The cover closes the input end of a worm gearbox, holds the worm's bearing in place and carries the belt guard. Take the gasket's outer face as zero, positive outward.

- Case: 62 mm bore; two M6 threads, 41 mm either side of the shaft.
- 6206 bearing: its outer ring ends at -10. The worm pushes it outward with up to 7.5 kN.
- Shaft: 30 mm up to -6, with a 38 mm circlip next to the bearing; 25 mm from there on.
- Shaft seal 25 x 40 x 7, to keep the oil in.
- Belt guard: a flat plate with a 42 mm hole, resting at +22. It has three M6 screws on a 31 mm radius, at 60°, 120° and 270° from the line of the case screws.
- The pulley starts at +30.

Gear oil inside, belt dust outside. 400 a year.

Thrust decides this part. 7.5 kN comes through the bearing's outer ring and leaves by two M6 screws, 3.75 kN each, or about 186 N/mm² in the thread. The body is therefore a solid 22 mm of grey iron. Across its middle the bending stress stays below 40 N/mm².

Sand casting gives the round flange and its two ears in one piece, and the working faces are machined. A 61.9 mm spigot enters the case and ends at -10 against the bearing's outer ring. Inside it a 52 mm recess clears the circlip and the end of the 30 mm journal. The shaft passes through a 28 mm hole.

The seal's 40 mm seat is 7 mm deep and opens outward, so the seal can be changed with the cover in place. A sharp mouth can shave the seal's rubber as it is pressed in, and oil can then leak past it. The mouth therefore has a chamfer 1 mm deep at 20° to the axis, which leaves 6 mm of straight seat. The case screws sit in counterbores at +10, below the face on which the guard plate lies. Three tapped holes in that face, 15.5 mm deep, hold the guard.

The part in FreeCAD (millimetres):

```python
"""Input cover."""

import FreeCAD as App
import Part
from FreeCAD import Vector
from math import acos, cos, degrees, radians, sin, tan

DRAFT = 1.5
CASE_X = (-76, 196)
INPUT_EARS = (38, 41)
GUARD_X = 218
GUARD_T = 1.5
CLEAR = {3: 3.4, 4: 4.5, 5: 5.5, 6: 6.6, 8: 9, 10: 11, 12: 13.5}


def polar(r, angle):
    return r * cos(radians(angle)), r * sin(radians(angle))


INPUT_SCREWS = [Vector(x, 0, 10) for x in (-41, 41)]
GUARD_SCREWS = [Vector(*polar(31, a), GUARD_X + GUARD_T - CASE_X[1]) for a in (60, 120, 270)]


def drill(part, places, d, depth, start=0):
    """A hole from start to depth under each of places."""
    return part.cut([Part.makeCylinder(d / 2, depth - start, place - Vector(0, 0, depth)) for place in places])


def eared(r, reach, z, inset):
    """A round flange with an ear for a screw on each side."""
    spread = degrees(acos((r - 9) / reach))

    def on(x, radius, angle):
        u, v = polar(radius - inset, angle)
        return Vector(x + u, v, z)

    def arc(x, radius, start, end):
        points = [on(x, radius, a) for a in (start, (start + end) / 2, end)]
        return Part.Arc(*points).toShape(), points[0], points[2]

    arcs = [
        arc(reach, 9, -spread, spread),
        arc(0, r, spread, 180 - spread),
        arc(-reach, 9, 180 - spread, 180 + spread),
        arc(0, r, 180 + spread, 360 - spread),
    ]
    edges = []
    for (edge, _, end), (_, start, _) in zip(arcs, arcs[1:] + arcs[:1]):
        edges += [edge, Part.LineSegment(end, start).toShape()]
    return Part.Wire(edges)


thick = GUARD_X - CASE_X[1]

# the draft starts 2 below the machined face of the flange
flange = Part.makeLoft([eared(*INPUT_EARS, z, (z + 2) * tan(radians(DRAFT))) for z in (0, thick)], True, True)
cover = flange.fuse(Part.makeCylinder(30.95, 10, Vector(0, 0, -10))).removeSplitter()

cover = cover.cut(Part.makeCylinder(14, thick + 10, Vector(0, 0, -10)))
cover = cover.cut(Part.makeCylinder(26, 7, Vector(0, 0, -10)))
cover = cover.cut(Part.makeCylinder(20, 7, Vector(0, 0, thick - 7)))  # seat of the 25 x 40 x 7 seal
cover = cover.cut(Part.makeCone(20, 20 + tan(radians(20)), 1, Vector(0, 0, thick - 1)))  # chamfer that leads the seal in

cover = drill(cover, INPUT_SCREWS, CLEAR[6], 10)
cover = drill(cover, INPUT_SCREWS, 11, 0, -12)
cover = drill(cover, GUARD_SCREWS, 6, 17)

result = cover.removeSplitter()
Part.show(result)
```
